- Job: closes the wiring box at the end of an underwater motor housing.
- Datum: the housing's end face is z = 0, outward positive.
- Housing: 60 across, with a 38 mm opening. An O-ring lies in its face, in a groove from 41 to 46.4 across. Four M3 holes, 8 deep, lie on a 53 circle.
- A connector inside reaches up to z = -5.
- Pressure: 3.02 MPa of sea water outside, air inside.
- On half of the lids a rubber disc, 30 across and 8 thick, is bonded to the outside. It leans on a hull whose surface is at z = 12.2, with up to 170 N partly from the side. At rest it must stand 1 to 2 clear.
- All lids alike; 60 a year.

The sea presses the lid onto its seat, so the screws only hold it and bending sets the thickness. I turn it from 6061 bar and hard anodise it against sea water.

The disc's clearance places its seat: 12.2 − 8 − 1.7 puts it at z = 2.5. With a rim 4 mm thick, that is a recess 1.5 deep and 30.3 across. Its edge also backs up the glue against side force.

The recess thins the middle just where the lid bends most. At 2.5 mm the stress would be 1.24 × 3.02 × (19.3/2.5)² = 223 MPa, too near a yield of about 276. A spigot 2 mm deep on the inside brings the middle to 4.5 mm and 69 MPa. At 37.9 across it also centres the lid on its screw holes, and it stays 3 mm off the connector.

Spigot and sealing face are turned in one chucking, so that the face is square. The four holes are 3.4 mm.

The part in build123d (millimetres):

```python
"""Thruster lid."""

import math
from collections import namedtuple
from build123d import *

Z = Vector(0, 0, 1)
CLEAR = {2: 2.4, 2.5: 2.9, 3: 3.4, 4: 4.5, 5: 5.5, 6: 6.6}
Drilling = namedtuple("Drilling", "at along d depth core pitch ream blind bore")


def plain(points, along, d, depth, bore=None, blind=False):
    """Drilled holes; bore is a counterbore's (diameter, depth)."""
    return [Drilling(Vector(p), along, d, depth, depth, 0, False, blind, bore) for p in points]


def polar(radius, angle, z=0):
    return Vector(radius * math.cos(math.radians(angle)), radius * math.sin(math.radians(angle)), z)


def circle(diameter, count, z=0, start=0):
    return [polar(diameter / 2, start + 360 * k / count, z) for k in range(count)]


POD_D = 60
TERMINAL_BOX_D = 38
LID_T = 4
LID_SPIGOT = (TERMINAL_BOX_D - 0.1, 2)
LID_PCD = 53
BUMPER_D = 30
BUMPER_SINK = 1.5
BUMPER_SEAT_D, BUMPER_Z = BUMPER_D + 0.3, LID_T - BUMPER_SINK
POD_LID = [(0, -LID_SPIGOT[1]), (LID_SPIGOT[0], -LID_SPIGOT[1], 0.5), (LID_SPIGOT[0], 0), (POD_D, 0, 0.3), (POD_D, LID_T, 0.5), (BUMPER_SEAT_D, LID_T, 0.3), (BUMPER_SEAT_D, BUMPER_Z), (0, BUMPER_Z)]
LID_HOLES = plain(circle(LID_PCD, 4, LID_T, 45), -Z, CLEAR[3], LID_T)


def outline(corners, plane=Plane.XY):
    """A face from corners, each rounded by its radius."""
    points, runs = [Vector(x, y) for x, y, _ in corners], []
    for k, p in enumerate(points):
        a, b, r = (points[k - 1] - p).normalized(), (points[(k + 1) % len(points)] - p).normalized(), corners[k][2]
        half = math.radians(a.get_angle(b)) / 2
        runs.append((p + a * r / math.tan(half), p + (a + b).normalized() * (r / math.sin(half) - r), p + b * r / math.tan(half)) if r else (p, p, p))
    edges = []
    for k, run in enumerate(runs):
        edges.append(Edge.make_line(runs[k - 1][2], run[0]))
        if corners[k][2]:
            edges.append(Edge.make_three_point_arc(*run))
    return plane * Face(Wire(edges))


def half_section(profile):
    """(radius, z) of a turned profile, with its chamfers."""
    points, out = [Vector(p[0] / 2, p[1]) for p in profile], []
    for k, p in enumerate(points):
        size = profile[k][2] if len(profile[k]) > 2 else 0
        out += [p + (q - p).normalized() * size for q in (points[k - 1], points[(k + 1) % len(points)])] if size else [p]
    return [(p.X, p.Y) for p in out]


def turned(profile):
    return outline([(r, z, 0) for r, z in half_section(profile)], Plane.XZ)


def drill(holes):
    """Cuts holes into the part that is being built; a blind one ends in the drill's point."""
    tools = []
    for h in holes:
        core = h.d - h.pitch
        steps = [(h.bore[0], 0), h.bore, (h.d, h.bore[1])] if h.bore else [(h.d, 0)]
        steps += [(h.d, h.depth)] + [(core, h.depth), (core, h.core)] * (h.core > h.depth)
        tool = Solid.revolve(turned([(0, 0), *steps, (0, h.core + 0.3 * core * h.blind)]), 360, Axis.Z)
        tools.append(Plane(h.at, z_dir=h.along) * tool)
    add(tools, mode=Mode.SUBTRACT)


profile = POD_LID
holes = LID_HOLES

with BuildPart() as part:
    revolve(turned(profile), Axis.Z)
    if holes:
        drill(holes)

result = part.part
```
